This panel closes the middle third of a storage cabinet's roof against dust. Nobody walks on it. Measure from the centre of the roof, at the level of the beam tops.

- Two beams carry it, front and rear. Their tops run from 442 to 522 mm from the centre.
- Each beam has M4 threads at 502 mm from the centre, 250 mm to the left and right.
- The wall panels' top flanges lie over the front and rear edges and share those screws. The back of the wall panels is at 542 mm.
- The neighbouring roof panels begin 409 mm to each side.
- Moving shelves pass 106 mm below the beam tops.
- Dry indoor air; 60 a year.

The span between the beams is 884 mm, and a flat thin sheet would sag and drum over it. I bend the two long edges of a 1.2 mm DC01 sheet downward as ribs that reach 25 mm below the beam tops. That leaves 81 mm to the moving shelves.

The ribs are 876 mm long and end 4 mm before each beam, so the sheet lies flat on the beam tops. Beyond the ribs it narrows from 816 to 808 mm, which lets the bends run out freely. It is 1,076 mm long in all and stops 4 mm short of the wall panels.

The ribs run this close to the beams to keep dust out. With ribs of 830 mm and a sheet 766 mm wide beyond them, each of the four corners would leave a hole of 25 by 27 mm straight into the cabinet. Now only a 4 mm square stays open at each corner for the bend to run out.

The 816 mm width leaves 1 mm to each neighbour. Four 5.5 mm holes give the M4 screws room to find both this sheet and the wall flange above it. Laser and press brake make it without special tools.

CAD program (CadQuery, mm):

```python
"""Roof centre panel."""

import cadquery as cq

WIDTH = 2580
DEPTH = 1140
POST, POST_PROUD = 85, 10
SEAM_X = 430
GAP = 2
PANEL_T = 1.2
PANEL_DEPTH = 18
LOOSE_HOLE = 5.5
ROOF_SCREW_X = 250
ROOF_SCREW_Y = 502
ROOF_RIB = 25
ROOF_RELIEF = 4  # a square left open at each corner, where the bend runs out before the beam
FACE_Y = DEPTH / 2 - POST_PROUD
SEAT_Y = FACE_Y - PANEL_DEPTH
FRONT_W = WIDTH - 2 * (POST + GAP)
OUTER_W = (FRONT_W - GAP) / 2 - SEAM_X
OUTER_X = (FRONT_W - OUTER_W) / 2
BEAM, MULLION = 80, (80, 20)
BEAM_Y = SEAT_Y - MULLION[1] - BEAM / 2
UP = (True, True, False)

half, ribbed = (OUTER_X - 1) / 2, 2 * (BEAM_Y - BEAM / 2 - ROOF_RELIEF)

inside = (
    cq.Workplane("XY", origin=(0, 0, -ROOF_RIB))
    .box(2 * (half - PANEL_T), ribbed, ROOF_RIB, centered=UP)
    .edges("|Y and >Z")
    .fillet(PANEL_T)
)
sheet = cq.Workplane("XY").box(2 * (half - ROOF_RELIEF), 2 * SEAT_Y - 8, PANEL_T, centered=UP)

result = (
    cq.Workplane("XY", origin=(0, 0, -ROOF_RIB))
    .box(2 * half, ribbed, ROOF_RIB + PANEL_T, centered=UP)
    .edges("|Y and >Z")
    .fillet(2 * PANEL_T)
    .cut(inside)
    .union(sheet)
    .faces(">Z")
    .workplane(origin=(0, 0, 0))
    .rarray(2 * ROOF_SCREW_X, 2 * ROOF_SCREW_Y, 2, 2)
    .hole(LOOSE_HOLE)
)
```
